- One of two legs in a folding chair that run from the front foot up to the rear seat rail. They cross, and turn against, a second pair.
- Datum: the crossing pivot, chair open; x rearward, y up. The floor is at y = -179.
- Pivot: a 21.5 mm wooden shaft at (0, 0), on which the leg turns.
- Rear rail: a 21.5 mm wooden journal at (227.5, 141.5), which turns in the leg.
- Front rung: a 14.9 mm round tenon, 22 mm long, at (-161, -119), fixed in the leg.
- The foot touches the floor at x = -200.
- Sideways room: 24 mm.
- Worst load: 760 N up at the foot. The rail presses down and forward on its bore.
- Used outdoors in dry weather, in changing humidity.
- 600 a year.

The leg has to join four points that are almost in line, so a gently curved flat member will do it. I rout it, 42 mm wide, from a planed oak board, 22 mm thick and at least 65 mm wide, with the grain running from foot to rail. The curved outline spans 60 mm across the grain. The lower half bends on a radius of about 880 mm and the upper half is nearly straight, so the grain is at most about 12° off the leg's line.

Both turning joints get 22 mm bores. That gives 0.5 mm of play for swelling and leaves 10 mm of wood on either side. The pivot is the weak section: 760 N × 200 mm is 152 Nm, and over 4,970 mm³ that makes 31 MPa, about a third of clear oak's strength.

The rung's bore is 15 mm. A 5.1 mm hole crosses it for a rivet, drilled after gluing. The foot is a plain half-round that touches the floor at its lowest point. All long edges are rounded to 6 mm for the hand.

CAD program (OpenSCAD, mm):

```openscad
/*
Inner leg.

The origin is the pivot. x runs along the grain toward the rear rail, which
on the open chair rises 35 degrees rearward. PIVOT, REAR_AXIS and FRONT_FOOT
are (rearward, up) from the floor below the pivot.
*/

$fn = 96;
ARC_FN = 2880; // for the long, shallow arcs of the leg
eps = 0.01;

STOCK = 22;
BEARING = 22;
RUNG_BORE = 15;
LEG_WIDTH = 42;
EDGE_R = 6;
PIVOT = [0, 179];
REAR_AXIS = [227.5, 320.5];
FRONT_FOOT = [-200, LEG_WIDTH / 2];
INNER_SLOPE = 30;
FRONT_RUNG_FROM_FOOT = 55;
RIVET_D = 5;
RIVET_HOLE = 5.1;

function turned(v, angle) =
    [v.x * cos(angle) - v.y * sin(angle), v.x * sin(angle) + v.y * cos(angle)];

function heading(way) = atan2(way.y, way.x);

INNER_LEAN = heading(REAR_AXIS - FRONT_FOOT);

// An arc that leaves the pivot along way and bends left to end: [way, radius, turn].
function tangent_arc(way, end) =
    let (bend = heading(turned(end, -way)))
    [way, norm(end) / (2 * sin(bend)), 2 * bend];

function arc_centre(arc) = turned([0, arc[1]], arc[0]);

// A leg's centre line, from the pivot to each end; the grain runs along x.
function leg_arcs(foot, head, slope, lean) = [
    tangent_arc(slope - lean + 180, turned(foot - PIVOT, -lean)),
    tangent_arc(slope - lean, turned(head - PIVOT, -lean))
];

// A place on a leg's centre line: [position, heading].
function station(arc, from_end) =
    let (way = arc[0] + arc[2] - from_end / arc[1] * 180 / PI)
    [arc_centre(arc) + turned([0, -arc[1]], way), way];

INNER_ARCS = leg_arcs(FRONT_FOOT, REAR_AXIS, INNER_SLOPE, INNER_LEAN);
FRONT_RUNG = station(INNER_ARCS[0], FRONT_RUNG_FROM_FOOT);
HEAD = station(INNER_ARCS[1], 0);

// The leg's cross-section, with its edges rounded.
module section(width) {
    offset(r = EDGE_R, $fn = 96)
        square([width - 2 * EDGE_R, STOCK - 2 * EDGE_R], center = true);
}

module arc_member(arc, width) {
    overlap = eps / arc[1] * 180 / PI; // past the pivot, into the other arc
    translate(arc_centre(arc))
        rotate(arc[0] - 90 - overlap)
            rotate_extrude(angle = arc[2] + overlap, $fn = ARC_FN)
                translate([arc[1], 0])
                    section(width);
}

module round_end(place, width) {
    translate(place[0])
        rotate(place[1])
            rotate_extrude()
                intersection() {
                    section(width);
                    translate([0, -STOCK])
                        square([width, 2 * STOCK]);
                }
}

// An even member with round ends.
module band(arcs, width) {
    for (arc = arcs) {
        arc_member(arc, width);
        round_end(station(arc, 0), width);
    }
}

module hole(position, diameter) {
    translate(position)
        cylinder(d = diameter, h = STOCK + 2 * eps, center = true);
}

module rivet_hole() {
    translate(FRONT_RUNG[0])
        rotate([0, 90, FRONT_RUNG[1] - 90])
            cylinder(d = RIVET_HOLE, h = LEG_WIDTH + RIVET_D, center = true);
}

difference() {
    band(INNER_ARCS, LEG_WIDTH);
    for (position = [[0, 0], HEAD[0]])
        hole(position, BEARING);
    hole(FRONT_RUNG[0], RUNG_BORE);
    rivet_hole();
}
```
